Mortar leaves our print head through a pipe of 32.1 mm bore that ends in a 1.5 inch tri-clamp ferrule to ISO 2852, rim 50.5 mm. The nozzle goes on there, with the standard gasket squeezed to 1.2 mm. It leads the mix into a thin stainless spout, 28.6 mm outside and 1.6 mm thick, whose upper end sits 69 mm below the ferrule's face and which stays on the nozzle for good. Pressure reaches 10 bar. The mix is gritty, sets hard if left in a corner, and is washed out daily. Make 20 a year.

Mix sets wherever it can rest, so the bore has no step down: it narrows evenly from 32.1 to 25 mm over 56 mm, under 4 degrees a side, and then runs straight for 12 mm. The spout's own bore of 25.4 mm then opens by a hair and catches nothing.

The length is 67.8 mm, which with the 1.2 mm gasket brings the end to the spout. Outside, the piece starts with the standard clamp rim and its groove for the gasket's bead, stays at 38.1 mm, and tapers to 29 mm at the tip. That leaves a 2 mm wall there, close to the spout's, for a sound weld. Ten bar gives 1 × 12.5 / 2 = 6 MPa of hoop stress, so the wall is set by welding and wear.

It is round throughout, so I turn it from 304 bar in two set-ups; a ball mill cuts the groove.

CAD program (build123d, mm):

```python
"""Nozzle, drawn upside down: its clamp face is on z = 0, which in use lies 1.2 under the ferrule's face, and its tip points up."""

from build123d import *

PIPE_D = 38.1
PIPE_WALL = 3
FERRULE_D = 50.5
BEAD = (43.5, 3.175, 0.9)
CLAMP_GAP = 1.2
FERRULE_Z = -131
NOZZLE_BORE = 25
NOZZLE_Z, SPOUT = -300, (28.575, 1.6, 100)  # height of the spout's mouth, on the same scale as FERRULE_Z; the spout's outside, wall and length


def turned(profile):
    """The half section (radius, z) of a turned piece, ready to revolve about Z."""
    with BuildSketch(Plane.XZ) as half:
        Polygon(*profile, align=None)
    return half.sketch


NOZZLE_L = FERRULE_Z - CLAMP_GAP - NOZZLE_Z - SPOUT[2]
FERRULE_RIM = [(FERRULE_D / 2, 0), (FERRULE_D / 2, 2.85), (PIPE_D / 2, 5.1)]
NOZZLE = [(PIPE_D / 2 - PIPE_WALL, 0), *FERRULE_RIM, (PIPE_D / 2, 22), (NOZZLE_BORE / 2 + 2, NOZZLE_L), (NOZZLE_BORE / 2, NOZZLE_L), (NOZZLE_BORE / 2, NOZZLE_L - 12)]
profile = NOZZLE

circle, ball, depth = BEAD
with BuildPart() as piece:
    revolve(turned(profile), Axis.Z)
    with Locations((0, 0, depth - ball / 2)):
        Torus(circle / 2, ball / 2, mode=Mode.SUBTRACT)

result = piece.part
```
